This shaft takes the drive of a dancing toy from a slipping clutch to a crank below and an eccentric above.

- Datum: the plane where the crank's hub must stop, pushed on from below. Up is positive.
- Crank: bore 2.94 mm, closed at −9.6 mm, with a 4.7 mm counterbore above the datum.
- Clutch disc: same bore, pushed on from above, must stop at +1.0 mm.
- Eccentric: same bore, blind, must stop with its bore's end at +28.4 mm.
- All three bores have a flat 1.0 mm from the axis. They must stay in line with each other for life.
- An output gear with a 3.2 mm bore turns loose between disc and eccentric.
- Loads: 0.125 N m of torque at most. The crank's pin then pushes sideways with 39 N at −15 mm; the nearest bearing begins at +1.1 mm.
- 100,000 a year, indoors, greased.

Bending settles the material. 39 N × 16 mm is 620 N mm, and a 3 mm shaft with a flat has a section modulus of about 2 mm³, so it sees 310 MPa. I use 23MnB4 bolt steel, hardened to 34 HRC and zinc plated.

At 100,000 a year the shaft is headed from wire, which forms the collar without cutting. The collar is 4.4 mm across and 1 mm thick. Its lower face stops the crank and its upper face the clutch disc, so both are simply pressed home. The eccentric stops on the shaft's top end.

One flat, 1 mm from the axis, runs the full 37 mm and clocks all three pieces. Rolled knurls, left off the drawing, grip the bores. Both ends have a 0.3 mm chamfer to start the pressing. The lower end stops 1 mm short of the crank's closed bore.

CAD program (CadQuery, mm):

```python
"""Output shaft. Its lower end is at z = 0, 8.6 mm below the datum; SHAFT_Z and SHAFT_COLLAR_Z are heights above the table on which the toy stands."""

import cadquery as cq

SHAFT_D = 3
SHAFT_Z = 23.5
SHAFT_L = 37
SHAFT_POINT = 0.3
SHAFT_FLAT, SHAFT_COLLAR_D, SHAFT_COLLAR_Z = 1, 4.4, (32.1, 33.1)  # one flat clocks crank, clutch disc and eccentric; the first two stop on the collar


# its two knurls are rolled but not drawn
shaft = (
    cq.Workplane("XY")
    .circle(SHAFT_D / 2)
    .extrude(SHAFT_L)
    .faces("<Z or >Z")
    .edges()
    .chamfer(SHAFT_POINT)
)

collar = (
    cq.Workplane("XY", origin=(0, 0, SHAFT_COLLAR_Z[0] - SHAFT_Z))
    .circle(SHAFT_COLLAR_D / 2)
    .extrude(SHAFT_COLLAR_Z[1] - SHAFT_COLLAR_Z[0])
)

flat = (
    cq.Workplane("YZ", origin=(SHAFT_FLAT, 0, SHAFT_L / 2))
    .rect(2 * SHAFT_COLLAR_D, 2 * SHAFT_L)
    .extrude(SHAFT_COLLAR_D)
)

result = shaft.union(collar).cut(flat)
```
